Design the bell skirt that hides the chassis of a waitress-shaped robot, 200 a year. Datum: the floor under the wheel axis; y points back.

- Waist: it rests on a plate at z 832 with four M6 threads, 152 × 72 about y 30. It is lowered over a mast head of 100 × 76.
- Hem: 12 mm guide pins stand at (0, ±284) and (±326, 0), up to z 62.
- Casters swing in 136 mm circles at (±215, −222) and (±245, 197), under bridges of 198 × 62 that lie along the hem.
- Rear: two batteries, 154 wide together, slide out between z 68 and 235. Hands must reach a deck at 256.
- Front: four keyed 25 mm sensors at z 490 and x ±91 and ±244, which face 14° and 45° off straight ahead; a 77 mm speaker at 742.
- Rear sides: two keyed 22.5 mm panel parts at z 330.

Keep within 950 mm width and clear 15 mm sills. It carries itself, meets knees and wet cloths, and must look seamless.

A seamless bell whose hem turns inward cannot come off a vacuum form, and an injection tool this size is out of reach for 200 a year. Rotational moulding in PA6 makes it in one hollow piece with a 4 mm wall. It is then opened on the router and painted.

The casters set the hem at 826 × 744 mm, 28 mm above the floor. The tuck stiffens the edge and leaves an oval opening of 728 × 644 mm. Four slots of 230 × 138 mm through the tuck let the bridges pass and the casters swing.

Eight 6.6 mm holes in the tuck take lugs for the guide pins. The waist holes are 8 mm for M6, because nylon swells with moisture. A 112 mm square opening passes the mast's head.

The rear opening is 210 mm wide at its sill, narrows to 174 mm at its top and runs from z 66 to 386, so its sill lies 2 mm under the batteries and its top well above the deck. Six 7.5 mm holes round it take nuts for a cover. The speaker gets 37 holes of 3 mm, in three rings round a middle hole. The rings' pitch is 12 mm, which keeps all 37 within 75 mm and so before the speaker's 77 mm. At a pitch of 20 mm the two outer rings, 80 and 120 mm across, would miss it and leave it only 7 holes.

CAD program (CadQuery, mm):

```python
"""Skirt."""

import math
import cadquery as cq

BODY_Y = 30  # axis of waist and mast
HEM_Z = 28
WAIST_Z = 836
SKIRT_WALL = 4
SKIRT_ROWS = [
    (15, 0, 413, 0, 372, 372, 2), (70, 0, 413, 0, 371, 371, 2), (150, 0, 406, 4, 361, 361, 2), (250, 0, 389, 10, 340, 340, 2),
    (350, 0, 365, 17, 313, 313, 2), (450, 0, 335, 23, 283, 283, 2), (550, 0, 297, 27, 248, 248, 2), (650, 0, 251, 29, 207, 207, 2),
    (750, 0, 190, 30, 156, 156, 2), (836, 0, 122, 30, 103, 103, 2), (856, 0, 105, 30, 90, 90, 2)]
HEM_RADIUS, SKIRT_TOP_RADIUS = 24, 7
HEM_OPENING, HEM_SCALLOP, HEM_SCALLOP_DEPTH = (364, 322), (230, 138), 16  # half axes of the opening; a slot through the tuck passes each caster's bridge and clears its swing
SKIRT_TOP_OPENING, WAIST_HOLE = (112, 112, 10), 8  # passes the mast's cap; the bolt holes leave the nylon room to swell
SONAR_Z = 490
SONAR_PITCH = 33  # step of the turn along the oval section; the sensors' own directions lie 28 and 31 degrees apart
SONAR_HOLE = 25
GRILLE_Z, GRILLE_PITCH, GRILLE_RINGS, GRILLE_HOLE = 742, 12, 3, 3  # all holes lie within 75, before the 77 speaker
HATCH_Z = 226
HATCH_OPENING = (210, 320)
HATCH_CUT_Y, HATCH_CUT_RADIUS = 290, 62.5  # the opening is cut by a 125 mm disc from behind
HATCH_SCREW_ROWS = [(-135, 17), (0, 18), (135, 19.5)]  # rise from its middle, turn to either side
SOCKET_Z, SOCKET_TURN = 330, 31  # main switch and charging socket
PANEL_HOLE = 22.5
NOTCH = 3.2
CLEAR = {3: 3.4, 4: 4.5, 5: 5.5, 6: 6.6, 8: 9}  # clearance holes
LUG_SCREWS = [(12, 12), (-12, 12)]
FRONT_CASTER, REAR_CASTER = (215, -222, 37), (245, 197, -42)
WAIST_SCREWS = (152, 72)


def between(rows):
    """The section at any share of the way along the rows, on curves that pass through them without overshoot."""
    steps = [math.hypot(b[0] - a[0], max(abs(b[1] - a[1]) + abs(b[2] - a[2]), abs(b[4] - a[4]))) for a, b in zip(rows, rows[1:])]
    run = [0]
    for step in steps:
        run.append(run[-1] + step)
    rates = [[(v - u) / h for u, v in zip(a, b)] for a, b, h in zip(rows, rows[1:], steps)]
    slopes = [rates[0], *([2 * p * q / (p + q) if p * q > 0 else 0 for p, q in zip(a, b)] for a, b in zip(rates, rates[1:])), rates[-1]]

    def row(share):
        way = share * run[-1]
        k = min(max(sum(r <= way for r in run) - 1, 0), len(steps) - 1)
        h = steps[k]
        t = (way - run[k]) / h
        return [(1 + 2 * t) * (1 - t) ** 2 * a + t * (1 - t) ** 2 * h * p + t * t * (3 - 2 * t) * b + t * t * (t - 1) * h * q
                for a, b, p, q in zip(rows[k], rows[k + 1], slopes[k], slopes[k + 1])]
    return row


def surface(rows):
    """Gives spot(share, turn, depth): the point that lies depth under the skin."""
    row = between(rows)

    def skin(share, turn):
        z, x, half, y, front, back, fullness = row(share)
        c, s = math.cos(math.radians(turn)), math.sin(math.radians(turn))
        r = (abs(c) ** fullness + abs(s) ** fullness) ** (-1 / fullness)
        return cq.Vector(x + half * r * c, y + (back if s > 0 else front) * r * s, z)

    def spot(share, turn, depth=0):
        outward = (skin(share, turn + 0.5) - skin(share, turn - 0.5)).cross(skin(share + 0.004, turn) - skin(share - 0.004, turn))
        return skin(share, turn) - outward.normalized() * depth
    return spot


def lofted(spot, depth=0, seam=90, sections=24, points=24):
    """The solid that lies depth under a skin; its flat ends are cut off later. seam: the turn at which its face closes."""
    wires = []
    for i in range(sections):
        ring = [spot(i / (sections - 1), seam + 360 * k / points, depth) for k in range(points)]
        if i in (0, sections - 1):
            level = sum(p.z for p in ring) / points
            ring = [cq.Vector(p.x, p.y, level) for p in ring]
        edge = cq.Edge.makeSpline(ring, periodic=True, parameters=[float(k) for k in range(points + 1)])
        wires.append(cq.Wire.assembleEdges([edge]))
    return cq.Solid.makeLoft(wires)


def site(spot, z, turn):
    """The place on a skin at height z, with its own z pointing outward and its x level."""
    low, high = 0, 1
    while high - low > 1e-7:
        share = (low + high) / 2
        low, high = (share, high) if spot(share, turn).z < z else (low, share)
    outward = spot(share, turn) - spot(share, turn, 1)
    return cq.Location(cq.Plane(spot(share, turn), cq.Vector(0, 0, 1).cross(outward), outward))


SKIRT = surface(SKIRT_ROWS)


def shift(x, y):
    return cq.Location(cq.Vector(x, y, 0))


def circle_of(diameter, count, first=0):
    return [(diameter / 2 * math.cos(a), diameter / 2 * math.sin(a)) for a in (math.radians(first + 360 * k / count) for k in range(count))]


SIDES = (1, -1)
HEM_LUGS = [cq.Location(cq.Vector(0, 0, 0), cq.Vector(0, 0, 1), -90 * k) * shift(0, HEM_OPENING[1 - k % 2]) for k in range(4)]  # on the opening's edge, y outward
HEM_SPOTS = [(lug * shift(*spot)).toTuple()[0][:2] for lug in HEM_LUGS for spot in LUG_SCREWS]
SONARS = [site(SKIRT, SONAR_Z, -90 + SONAR_PITCH * (k - 1.5)) for k in range(4)]
GRILLE = site(SKIRT, GRILLE_Z, -90)
GRILLE_SPOTS = [(0, 0)] + [spot for ring in range(1, GRILLE_RINGS + 1) for spot in circle_of(2 * ring * GRILLE_PITCH, 6 * ring, 90)]
HATCH_SCREWS = [site(SKIRT, HATCH_Z + rise, 90 + side * turn) for rise, turn in HATCH_SCREW_ROWS for side in SIDES]
MAIN_SWITCH, CHARGE_SOCKET = site(SKIRT, SOCKET_Z, 90 + SOCKET_TURN), site(SKIRT, SOCKET_Z, 90 - SOCKET_TURN)
SKIRT_PANEL = [MAIN_SWITCH, CHARGE_SOCKET]
CASTERS = [(side * x, y, side * turn) for x, y, turn in (FRONT_CASTER, REAR_CASTER) for side in SIDES]  # turn of the bridge


def drill(body, places, diameter, depth):
    """Holes along z of each place, depth to either side of it."""
    pin = cq.Solid.makeCylinder(diameter / 2, 2 * depth, cq.Vector(0, 0, -depth))
    return body.cut(cq.Compound.makeCompound([pin.moved(place) for place in places]))


def notch(place, diameter):
    """Where the key notch of a panel hole lies."""
    return place * shift(0, diameter / 2 + 0.15)


def keyed_holes(body, places, diameter, depth):
    body = drill(body, places, diameter, depth)
    return drill(body, [notch(place, diameter) for place in places], NOTCH, depth)


def skirt_body(depth=0):
    slab = (
        cq.Workplane("XY", origin=(0, 0, HEM_Z + depth))
        .box(2000, 2000, WAIST_Z - HEM_Z - 2 * depth, centered=(True, True, False))
    )
    return (
        cq.Workplane(obj=lofted(SKIRT, depth, 90, 18))
        .intersect(slab)
        .faces("<Z").edges().fillet(HEM_RADIUS - depth)
        .faces(">Z").edges().fillet(SKIRT_TOP_RADIUS - depth)
    )


TEE_NUT_D = 7.5

skirt = skirt_body().cut(skirt_body(SKIRT_WALL))

hem = cq.Workplane("XY", origin=(0, 0, HEM_Z))
skirt = skirt.cut(hem.ellipse(*HEM_OPENING).extrude(2 * SKIRT_WALL, both=True))
skirt = skirt.cut(hem.pushPoints(HEM_SPOTS).circle(CLEAR[6] / 2).extrude(2 * SKIRT_WALL, both=True))
for x, y, turn in CASTERS:
    skirt = skirt.cut(hem.center(x, y).slot2D(*HEM_SCALLOP, turn).extrude(HEM_SCALLOP_DEPTH, both=True))

waist = cq.Workplane("XY", origin=(0, BODY_Y, WAIST_Z))
width, depth, corner = SKIRT_TOP_OPENING
skirt = skirt.cut(waist.box(width, depth, 4 * SKIRT_WALL).edges("|Z").fillet(corner))
skirt = skirt.cut(waist.rarray(*WAIST_SCREWS, 2, 2).circle(WAIST_HOLE / 2).extrude(2 * SKIRT_WALL, both=True))

hatch = (
    cq.Workplane("XY", origin=(0, HATCH_CUT_Y + 150, HATCH_Z))
    .box(HATCH_OPENING[0], 300, HATCH_OPENING[1])
    .edges("|Z").fillet(HATCH_CUT_RADIUS)
)
skirt = skirt.cut(hatch)

skirt = keyed_holes(skirt, SONARS, SONAR_HOLE, 12)
skirt = drill(skirt, [GRILLE * shift(*spot) for spot in GRILLE_SPOTS], GRILLE_HOLE, 20)
skirt = drill(skirt, HATCH_SCREWS, TEE_NUT_D, 12)
skirt = keyed_holes(skirt, SKIRT_PANEL, PANEL_HOLE, 12)

result = skirt
```
